- Seals the removable cap of a robot joint against dust and splashing water (IP54).
- Housing: a round barrel, 149.5 mm outside with a 4 mm wall, cut off at 20° to square. The gasket lies on that slanted rim.
- Cap: 2.5 mm wall, flush with the barrel outside. Screwed down on hard stops, it leaves a gap of 1.4 mm, measured square to the rim.
- At the gasket's level the cap's four posts reach out to 71.35 mm from the barrel's axis, and the gasket must clear them. Seen along the barrel, they stand 58° and 103° to either side of the rim's highest point.
- The rim is painted; the cap is a plastic moulding.
- It must stay in place while the cap is off for service.
- Warm drive inside, welding dust outside.
- 600 a year.

A painted rim and a moulded cap are never quite flat, so the seal has to give way easily. Closed-cell silicone foam does, and stands the warmth of the drive. At 2 mm thick it is squeezed by 30 % in the 1.4 mm gap, while the hard stops keep it from being crushed.

A round barrel cut at 20° has an oval rim. The gasket is therefore a flat oval ring, 149.5 mm across and 149.5 / cos 20° = 159.1 mm long, cut on a steel-rule die. Lying on the slant, it follows the barrel's outline.

Seen along the barrel it is 2.8 mm wide. That is more than the cap's 2.5 mm wall, and down at the rim it clears the posts by 0.6 mm. But the ring's thickness stands square to the slant, while the posts run along the barrel: its top edge lies 2 x sin 20° = 0.68 mm nearer the low side. At the two posts 58° from the high point that takes away 0.68 x cos 58° = 0.36 mm, and 0.24 mm is left. A ring 3.2 mm wide would clear the posts by 0.2 mm at the rim, yet these two would rub up to 0.16 mm into its foam. The narrower ring still has at least 1.8 mm of the cap's wall on the foam all round. An adhesive underside keeps it on the housing when the cap comes off.

CAD program (CadQuery, mm):

```python
"""Large cap gasket."""

import math
import cadquery as cq

GASKET_T = 2
GASKET_W = 2.8  # seen along the barrel; the ring's top edge leans toward the cap's posts and must clear them

d = 149.5
slant = 20


def gasket_outlines(d, slant):
    return [(r / math.cos(math.radians(slant)), r) for r in (d / 2, d / 2 - GASKET_W)]


outer, inner = gasket_outlines(d, slant)
gasket = cq.Workplane("XY").ellipse(*outer).ellipse(*inner).extrude(GASKET_T)

result = gasket
```
